Two of these arms form the inner frame of a hand-lifted scissor platform for one person.

- Datum: the lower rod's axis, with distances along the arm. A 24 mm rod passes through at 0 and another at 586 mm.
- The crossing pivot is at 293 mm. A boss of 28 mm outside diameter is welded through the arm there.
- A gas spring's 12 mm stud sits at 562 mm, on the left arm only.
- The deck's underside is 17.8 mm above the upper rod's axis at every angle from 6 to 75 degrees.
- The neighbouring arm passes 2.8 mm from the outer face.
- Load: 1200 N at the deck's rear edge, 598 mm behind the front pivots. It bends each arm with 1200 × 598 / 4 = 179 N m at the crossing, at any height.
- Hosed down daily. 60 a year.

The bending peaks at the crossing and fades toward both rods, so the arm is widest in the middle: 44 mm there, tapering to rounded ends of 33. The end radius of 16.5 mm also lets the arm turn under the deck with 1.3 mm to spare.

At 10 mm thick, and not counting the boss, the section beside the 28.2 mm hole has a modulus of 2377 mm³. So 179 N m gives 75 MPa. I choose S355 because the webs round the rods are only 4.4 mm wide and are welded.

A flat plate needs nothing but a laser, and fits beside its neighbour where a tube would be thicker. The rod holes are 24.2 mm for easy fitting before welding. Both arms get the stud's hole, though only the left one uses it, so there is one part to cut and stock. The frame is powder-coated after welding.

The model, in build123d:

```python
"""Inner arm."""

import math
from build123d import *

def sin(degrees):
    return math.sin(math.radians(degrees))


def cos(degrees):
    return math.cos(math.radians(degrees))


def polar(radius, degrees):
    return radius * cos(degrees), radius * sin(degrees)


ARM_L, ARM_T, ARM_END_R, ARM_MID_R = 586, 10, 16.5, 22
ROD_D = 24
CENTRE_BOSS = (28, 24)
INNER_STUD = (ARM_L / 2 + 269, 0)


def holes(d, *centres):
    """Round holes in the open sketch."""
    with Locations(*centres):
        Circle(d / 2, mode=Mode.SUBTRACT)


def lobes(*circles):
    """A sketch: circles (x, y, radius) joined by their common tangents, in anticlockwise order."""
    with BuildSketch(mode=Mode.PRIVATE) as outline:
        touch = []
        for (x0, y0, r0), (x1, y1, r1) in zip(circles, circles[1:] + circles[:1]):
            out = math.degrees(math.atan2(y1 - y0, x1 - x0) - math.acos((r0 - r1) / math.hypot(x1 - x0, y1 - y0)))
            touch += [Vector(x0, y0) + polar(r0, out), Vector(x1, y1) + polar(r1, out)]
        Polygon(*touch, align=None)
        for x, y, r in circles:
            with Locations((x, y)):
                Circle(r)
    return outline.sketch


low_rod = ROD_D
centre = CENTRE_BOSS[0] + 0.2
stud = INNER_STUD

with BuildPart() as arm:
    with BuildSketch():
        add(lobes((0, 0, ARM_END_R), (ARM_L / 2, 0, ARM_MID_R)))
        add(lobes((ARM_L / 2, 0, ARM_MID_R), (ARM_L, 0, ARM_END_R)))
        if stud[1]:
            add(lobes((stud[0] - 50, 0, ARM_END_R), (*stud, 12), (ARM_L / 2, 0, ARM_MID_R)))  # a bulge for a stud off the centreline; this arm's stud lies on it, so none is added
        holes(low_rod + 0.2, (0, 0))
        holes(ROD_D + 0.2, (ARM_L, 0))
        holes(centre, (ARM_L / 2, 0))
        holes(12.2, stud)
    extrude(amount=ARM_T)

result = arm.part
```
